- Upright wall of a sweeper's frame, between bin tunnel and wheel; one shape for both sides. 400 a year.
- Datum: floor under the axle; (y rearward, z up), mm.
- Wheel: four M8 screws at y ±50, z 60 and 144, through solid posts outside. 2,000 N shock, 120 mm out.
- A 7 mm cable rises inside from (0, 102) and leaves outward below z 200.
- A 200 mm roller passes sideways at (-335, 100.5).
- An 80 mm motor reaches through, swinging from (-499, 241) to (-539, 233). To tighten its belt it shifts up to 2 mm either way, on a 38° slope that rises to the front.
- Pivot bush, 30 mm, at (-500, 150); three M3 on 46 mm.
- M5 screws: (-598, 240), (-500, 90), (-130, 258), (72, 226), (-440, 52), (-231, 52).
- 12 mm switch: (-88, 250).
- Deck top z 302, back to y 160; behind it a cover comes down to z 246.
- Frame arm on top at y -590; bin rail underside z 45, to y 240.
- Bristles reach y -550 below z 95.
- Wet grit.

The wall has many openings but no shape out of its plane, so it is one flat blank, laser-cut from 3 mm S235. Both sides get every opening. One blank then serves left and right, at the price of a few unused holes.

The roller's opening is 206 mm across, 3 mm clear all round, and runs out through the lower edge. Above it 98 mm of plate remains, stiffened by the deck. The motor's slot is 88 mm wide and curved along the motor's arc, 91.5 mm in radius about the pivot. That leaves 4 mm to spare through the whole swing, and at least 2 mm with the motor shifted to tighten its belt. In a straight slot the 4 mm would shrink to just under 2 mm at mid-swing. With the motor shifted fully outward only 0.3 mm would be left there, and play in the pivot and the mounting can use that up. The cable gets a 24 mm slot from z 90 to 204.

The wheel's screws clamp the plate against the solid posts, so the posts take the overhang and the 3 mm sheet isn't bent by it.

The top lies flush with the deck at z 302 and steps down to 236 behind y 160, 10 mm under the cover. The lower front corner is cut on a slant, because a square one would stand in the bristles' way. Only the three M3 holes are tapped.

CAD program (CadQuery, mm):

```python
"""Side plate, drawn lying flat from the brief's datum: the brief's y runs along x, its z along y, and the thickness along z."""

import math
import cadquery as cq

CLEAR = {3: 3.4, 4: 4.5, 5: 5.5, 6: 6.6, 8: 9, 10: 11}  # clearance holes, ISO 273
LOWER_POSTS = [(-598, 240), (-500, 90), (-130, 258), (72, 226)]
TUBE = 30
WALL_T = 3
FLOOR_Z = 45
DECK_Z = 300
DECK_T = 2
DECK_REAR = 160
DECK_TOP = DECK_Z + DECK_T
RAIL_Z = DECK_TOP + TUBE / 2
FRAME_REAR = 240
CROSS_Y = (145, -170, -553, -757, -300)
AXLE_POST_Y = 50
SIDE_PLATE = [(FRAME_REAR, FLOOR_Z, 0), (FRAME_REAR, 236, 0), (DECK_REAR, 236, 6), (DECK_REAR, DECK_TOP, 0), (-615, DECK_TOP, 0), (-615, 200, 20), (-510, FLOOR_Z, 20)]
CABLE_SLOT = (24, 90)  # beside each axle
LUG_RISE = 24
WHEEL_D = 204
AXLE_Z = WHEEL_D / 2
CARRIER_BOLTS = [(y, z) for y in (-AXLE_POST_Y, AXLE_POST_Y) for z in (-42, 42)]
ROLLER_AT = (-335, 100.5)
ROLLER_D = 200
CRADLE_AT = (-500, 150)
ROLLER_FLOAT = 16
CRADLE_PCD = 46
ROLLER_OPENING = ROLLER_D / 2 + 3
ROLLER_EYE = (-388, 316)
BELT_SLOPE = 38
BELT_CENTRES = 227.3
ROLLER_MOTOR = (80, 120)
SIDE_SKIRT_SCREWS = (-440, -231)
SIDE_SKIRT_SCREW_Z = 52
ROD_SHUT = 155
ROD_STROKE = 50
BIN_SWITCH_AT = (-88, 250)
BIN_SWITCH_D = 12


def sin(degrees):
    return math.sin(math.radians(degrees))


def cos(degrees):
    return math.cos(math.radians(degrees))


def ring_of(diameter, count, start=0):
    return [(diameter / 2 * cos(start + 360 * k / count), diameter / 2 * sin(start + 360 * k / count)) for k in range(count)]


def swung(point, pivot, angle):
    """A point of a plane, turned anticlockwise about a pivot."""
    y, z = point[0] - pivot[0], point[1] - pivot[1]
    return pivot[0] + y * cos(angle) - z * sin(angle), pivot[1] + y * sin(angle) + z * cos(angle)


def swung_slot(point, pivot, angles, width):
    """A slot along the arc on which a point swings about a pivot, from the lower angle to the higher."""
    stretch = width / 2 / math.dist(point, pivot)
    inner, outer = [[p + way * stretch * (p - c) for p, c in zip(point, pivot)] for way in (-1, 1)]
    low, middle, high = [[swung(p, pivot, angle) for p in (inner, point, outer)] for angle in (angles[0], sum(angles) / 2, angles[1])]
    return (
        cq.Workplane("XY")
        .moveTo(*low[2])
        .threePointArc(middle[2], high[2])
        .threePointArc(swung(high[2], high[1], 90), high[0])
        .threePointArc(middle[0], low[0])
        .threePointArc(swung(low[0], low[1], 90), low[2])
        .close()
        .extrude(WALL_T)
    )


def rounded(corners):
    """A plate with its outline through corners (u, v, radius)."""
    outline = cq.Workplane("XY").polyline([c[:2] for c in corners]).close().extrude(WALL_T)
    for u, v, radius in corners:
        if radius:
            outline = outline.edges(cq.selectors.NearestToPointSelector((u, v, WALL_T / 2))).fillet(radius)
    return outline


def lift_range(anchor, eye, pivot):
    """A lever's angles at the two end switches of its push rod."""
    a, b = math.dist(pivot, anchor), math.dist(pivot, eye)
    spread = math.atan2(anchor[1] - pivot[1], anchor[0] - pivot[0]) - math.atan2(eye[1] - pivot[1], eye[0] - pivot[0])
    spreads = [math.copysign(math.acos((a * a + b * b - rod * rod) / (2 * a * b)), spread) for rod in (ROD_SHUT, ROD_SHUT + ROD_STROKE)]
    return sorted(round(math.degrees(spread - other), 1) for other in spreads)


MOTOR_AT = (ROLLER_AT[0] - BELT_CENTRES * cos(BELT_SLOPE), ROLLER_AT[1] + BELT_CENTRES * sin(BELT_SLOPE))
ROLLER_ANCHOR = (CROSS_Y[1] - TUBE / 2 - LUG_RISE, RAIL_Z)
ROLLER_LIFT = lift_range(ROLLER_ANCHOR, ROLLER_EYE, CRADLE_AT)

plate = (
    rounded(SIDE_PLATE)
    .cut(cq.Workplane("XY").moveTo(*ROLLER_AT).circle(ROLLER_OPENING).extrude(WALL_T))
    .cut(swung_slot(MOTOR_AT, CRADLE_AT, (ROLLER_LIFT[0], ROLLER_FLOAT), ROLLER_MOTOR[0] + 8))  # room to swing and to tighten the belt
)

result = (
    plate.copyWorkplane(cq.Workplane("XY", origin=(0, 0, WALL_T)))
    .pushPoints([(0, AXLE_Z + CABLE_SLOT[1] / 2)])
    .slot2D(CABLE_SLOT[1] + CABLE_SLOT[0], CABLE_SLOT[0], 90)
    .cutBlind(-WALL_T)
    .pushPoints([CRADLE_AT])
    .hole(30.4)
    .pushPoints([BIN_SWITCH_AT])
    .hole(BIN_SWITCH_D + 0.5)
    .pushPoints([(y, AXLE_Z + z) for y, z in CARRIER_BOLTS])
    .hole(CLEAR[8])
    .pushPoints(LOWER_POSTS + [(y, SIDE_SKIRT_SCREW_Z) for y in SIDE_SKIRT_SCREWS])
    .hole(CLEAR[5])
    .pushPoints([(CRADLE_AT[0] + y, CRADLE_AT[1] + z) for y, z in ring_of(CRADLE_PCD, 3, 30)])
    .hole(3)
)
```
